Sheet panels enclose the stand of a measuring machine. At the front and at the rear, one horizontal member carries them. Measured from its mid-length:

- It is welded to the outer faces of two 80 mm square legs, centred at −371 and +439 mm.
- An upright plate is welded square across each end. The plates' inner faces are 1,311 mm apart, and the panels screw to them.
- Each end carries about 120 N of panels and the equipment on them.
- The panels' seams must stay in line, so the ends may not sag visibly.
- Up to 60 mm of depth is free in front of the legs.
- The frame is powder-coated and baked after welding; 300 pieces a year.

The longer free end reaches 245 mm past its leg. With 120 N on it, the bending moment is only 29 N m, so a light tube will do.

I take 40 × 70 × 3 mm in S235 and stand it on edge, as the load bends it downward. Stress at the leg is about 3 MPa, and the end sags by less than 0.05 mm. The 70 mm side also gives a long weld against the leg, and 40 mm of depth stays within the room in front of it.

The tube is sawn square at 1,311 mm, so its ends locate the two plates. They close it off, and a 5 mm vent in the lower wall lets hot air escape during welding and baking.

The model, in CadQuery:

```python
"""Cross rail."""

import cadquery as cq

TUBE_WALL = 6
CROSS_W = 40
CROSS_H = 70
CROSS_WALL = 3
PANEL_T = 1.5
PANEL_X = (-772, 554)
PANEL_POST_T = 6

PANEL_INSIDE = (PANEL_X[0] + PANEL_T, PANEL_X[1] - PANEL_T)
CROSS_L = PANEL_INSIDE[1] - PANEL_INSIDE[0] - 2 * PANEL_POST_T
VENT = 5  # welded tubes are vented


def box_section(length, width, height, radius):
    return cq.Workplane("XY").box(length, width, height).edges("|X").fillet(radius)


outside = box_section(CROSS_L, CROSS_W, CROSS_H, 2 * CROSS_WALL)
inside = box_section(CROSS_L, CROSS_W - 2 * CROSS_WALL, CROSS_H - 2 * CROSS_WALL, CROSS_WALL)
vent = cq.Workplane("XY", origin=(0, 0, -CROSS_H / 2)).circle(VENT / 2).extrude(TUBE_WALL)

result = outside.cut(inside).cut(vent)
```
